The body of a small test rover is a box of bars, closed with sheet. This part is the upright at a front corner. Heights are from its lower end.

- It joins four bars, each 20 mm square with an M5 thread in its end. Two run across the rover, with axes at 10 and 168 mm; two run rearward, at 36 and 168 mm.
- The box is 178 mm high at this corner. Nothing may stand proud of its two outer faces, where sheet panels lie.
- M4 screws hold the panels: at 42 and 168 mm on the front face, at 39 mm on the side face. Later experiments will add more.
- Someone may lift the loaded rover at this corner, which puts 100 N on the part.
- Dry hall with abrasive dust.
- Ten a year.

Four bars meet this post from two directions, and panels must attach at places that may change. A slotted 20 x 20 profile in 6063 does both without welding. It is sawn to 178 mm, the full height of the box. The lifting load is only 100 N on about 180 mm², so the joints settle the section, not the stress.

Each bar's end screw has its head inside the post's slot, bearing under the 1.8 mm lips. The post slides lengthwise over the heads. To tighten them, a key must reach through the post from the far side, so I drill 5 mm holes right through on each bar's axis: at 36 and 168 mm in one direction, at 10 and 168 mm in the other. They pass a 3 mm hexagon key and lie within the 6.2 mm slot mouths, so the outer faces stay whole. The post needs no threads. Panel screws go into slot nuts.

CAD program (CadQuery, mm):

```python
"""Corner post. z = 0 is its middle, 89 above its lower end; x runs along the rover and y across it."""

import cadquery as cq

PROFILE, PROFILE_R, CORE_D = 20, 1.5, 4.2
SLOT_W, SLOT_LIP, SLOT_ROOM, SLOT_WALL, SLOT_DEPTH = 6.2, 1.8, 11, 3.4, 6.1
KEY_HOLE = 5  # holes for the key of the screws in the rails' ends
HALF = PROFILE / 2
FRAME_H, FRAME_Z = 178, 200
FRAME_TOP = FRAME_Z + FRAME_H
DECK_Z = 226  # underside of the lower rearward bar, 26 above the post's lower end at FRAME_Z
LOW_Z, LADDER_Z, HIGH_Z = FRAME_Z + HALF, DECK_Z + HALF, FRAME_TOP - HALF
MID_Z = FRAME_Z + FRAME_H / 2

along_x = [LADDER_Z - MID_Z, HIGH_Z - MID_Z]
along_y = [LOW_Z - MID_Z, HIGH_Z - MID_Z]

part = (
    cq.Workplane("XY")
    .box(PROFILE, PROFILE, FRAME_H)
    .edges("|Z")
    .fillet(PROFILE_R)
    .faces(">Z")
    .workplane()
    .hole(CORE_D)
)

floor = SLOT_ROOM / 2 - (SLOT_DEPTH - SLOT_WALL)
half_slot = [
    (SLOT_W / 2, HALF),
    (SLOT_W / 2, HALF - SLOT_LIP),
    (SLOT_ROOM / 2, HALF - SLOT_LIP),
    (SLOT_ROOM / 2, HALF - SLOT_WALL),
    (floor, HALF - SLOT_DEPTH),
]
slot = (
    cq.Workplane("XY")
    .polyline(half_slot[::-1] + [(-x, y) for x, y in half_slot])
    .close()
    .extrude(FRAME_H / 2, both=True)
)
for turn in (0, 90, 180, 270):
    part = part.cut(slot.rotate((0, 0, 0), (0, 0, 1), turn))

for plane, heights in (("YZ", along_x), ("XZ", along_y)):
    holes = (
        cq.Workplane(plane)
        .pushPoints([(0, z) for z in heights])
        .circle(KEY_HOLE / 2)
        .extrude(HALF, both=True)
    )
    part = part.cut(holes)

result = part
```
